A levelling link's bearing has to stand 12 mm off a cast aluminium ear, and this piece holds it there. Taking the ear's machined face as datum, a 17 mm pin passes through on the axis and is clamped with 16 kN; the ear's flat is 32 mm across. The bearing's inner ring, 22.8 mm outside, starts at 12 mm, and only that ring may be touched. The link's eye, with a 35 mm bore, turns round the bearing and begins 4 mm from the ear. The link pulls 1,700 N across the pin at 19 mm, which tips the joint with 32 N m. Make 60 a year.

The soft side of this joint is the aluminium. A plain 22 mm sleeve would press on the ear with more than 110 MPa from the clamp alone, and the 32 N m would add nearly half as much again at one edge. So the spacer gets a foot 30 mm across. Under it the pressure is about 37 MPa, rising to some 51 MPa at the loaded edge, and the joint would gape only at 80 N m.

The foot is 3 mm thick, which leaves 1 mm before the turning eye. Above it the body is 22 mm, just under the inner ring's shoulder, so it cannot rub on the seal or the outer ring.

It is turned from C45 and faced to 12 mm. The 17.5 mm bore clears the pin, which leaves the centring to the ear and the bearing.

The model, in build123d:

```python
"""Link spacer."""

from build123d import *

PIN_HEAD = 22
SPACER_L, SPACER_FOOT, SPACER_FOOT_T = 12, 30, 3


def chamfered(corners):
    """A turned profile (r, z); a third number is the chamfer at that corner."""
    points = []
    for k, (r, z, *size) in enumerate(corners):
        if not size:
            points.append((r, z))
            continue
        for other in (corners[k - 1], corners[(k + 1) % len(corners)]):
            way = Vector(other[0] - r, other[1] - z).normalized() * size[0]
            points.append((r + way.X, z + way.Y))
    return points


def outline(corners, plane=Plane.XY):
    """A face from its corners."""
    return plane * Face(Wire.make_polygon(corners))


def spin(corners, mode=Mode.ADD):
    """Revolves a profile (r, z) about z."""
    revolve(outline(chamfered(corners), Plane.XZ), Axis.Z, mode=mode)


SPACER_BORE = 17.5
SPACER_OUTSIDE = [(PIN_HEAD / 2, SPACER_L, 0.3), (PIN_HEAD / 2, SPACER_FOOT_T), (SPACER_FOOT / 2, SPACER_FOOT_T, 0.3), (SPACER_FOOT / 2, 0, 0.3)]

with BuildPart() as spacer:
    spin([(SPACER_BORE / 2, SPACER_L), *SPACER_OUTSIDE, (SPACER_BORE / 2, 0)])

result = spacer.part
```
